In each leg of a reach truck, a straight guide carries the rolling mast. Measured from the load axle, the floor and the truck's centre line, two rollers of 117.5 mm diameter run with their centres 190 mm high and their faces 366 to 398 mm out. They stand 600 mm apart, and the front one travels from 70 mm ahead of the axle to 490 mm behind it. It presses down with up to 19 kN while the rear one pushes up with 8 kN. The outer face of the mast's side plate runs past 360 mm from the centre line. The load wheel's mounting is welded to the guide's outer side, and a cross plate meets its end 1,190 mm behind the axle; the frame's rear wheels stand at 1,445 mm. 200 are needed a year, for use down to -25 °C.

The rollers push both up and down, so the guide needs two flanges and an open side for the roller stubs. A rolled S355 channel, 150 × 50 mm with 16 mm walls, gives this with no machining. Its 118 mm opening leaves the roller 0.5 mm of play, and its flange tips stay 5 mm clear of the moving side plate.

With the mast drawn back, the front roller bends the leg most. Between load axle and rear wheels the moment is about 5.2 kN m, and the channel's 125,000 mm³ keep the stress near 41 MPa. Locally, 19 kN acts 17 mm out from the web. Spread over about 80 mm of flange, it gives 95 MPa.

The rail is sawn to 1,338 mm. It starts 148 mm ahead of the axle, 19 mm beyond the roller's foremost edge. It has no holes: everything that joins it is welded on.

The model, in build123d:

```python
"""Reach rail, laid on its back: x runs to the rear from its front end, 148 ahead of the load axle, and z from its outer side toward the truck's centre line."""

import math
from functools import cache
from build123d import *

LEG_NOSE = -148
CHANNEL_W, CHANNEL_H, CHANNEL_WALL = 150, 50, 16  # one rolled section for reach rails and mast rails
BULKHEAD_X = 1190
CUT = Mode.SUBTRACT


def plan(z=0):
    """Seen from above: x, y. Extrudes upward."""
    return Plane.XY.offset(z)


def shape(plane, points):
    """A face through corners (u, v) or (u, v, radius)."""
    at = [Vector(p[0], p[1]) for p in points]
    if sum(a.cross(b).Z for a, b in zip(at, at[1:] + at[:1])) < 0:
        return shape(plane, list(points)[::-1])
    turns = []
    for k, (p, corner) in enumerate(zip(at, points)):
        a, b, r = (at[k - 1] - p).normalized(), (at[(k + 1) % len(at)] - p).normalized(), corner[2] if len(corner) > 2 else 0
        half = math.radians(a.get_angle(b)) / 2
        turns.append((p + a * r / math.tan(half), p + (a + b).normalized() * (r / math.sin(half) - r), p + b * r / math.tan(half)) if r else (p,))
    edges = []
    for turn, following in zip(turns, turns[1:] + turns[:1]):
        edges += [Edge.make_three_point_arc(*turn)] if len(turn) > 1 else []
        edges += [Edge.make_line(turn[-1], following[0])] if (turn[-1] - following[0]).length > 1e-6 else []
    return plane * Face(Wire(edges))


def rect(plane, u0, u1, v0, v1, r=0):
    return shape(plane, [(u0, v0, r), (u1, v0, r), (u1, v1, r), (u0, v1, r)])


def block(x0, x1, y0, y1, z0, z1, r=0, mode=Mode.ADD):
    extrude(rect(plan(min(z0, z1)), x0, x1, y0, y1, r), abs(z1 - z0), mode=mode)


@cache
def make_channel(length):
    """Rolled channel along x, its back on z = 0."""
    with BuildPart() as p:
        block(0, length, -CHANNEL_W / 2, CHANNEL_W / 2, 0, CHANNEL_H)
        block(0, length, CHANNEL_WALL - CHANNEL_W / 2, CHANNEL_W / 2 - CHANNEL_WALL, CHANNEL_WALL, CHANNEL_H, mode=CUT)
    return p.part


@cache
def make_reach_rail():
    with BuildPart() as p:
        add(make_channel(BULKHEAD_X - LEG_NOSE))
    return p.part


result = make_reach_rail()
```
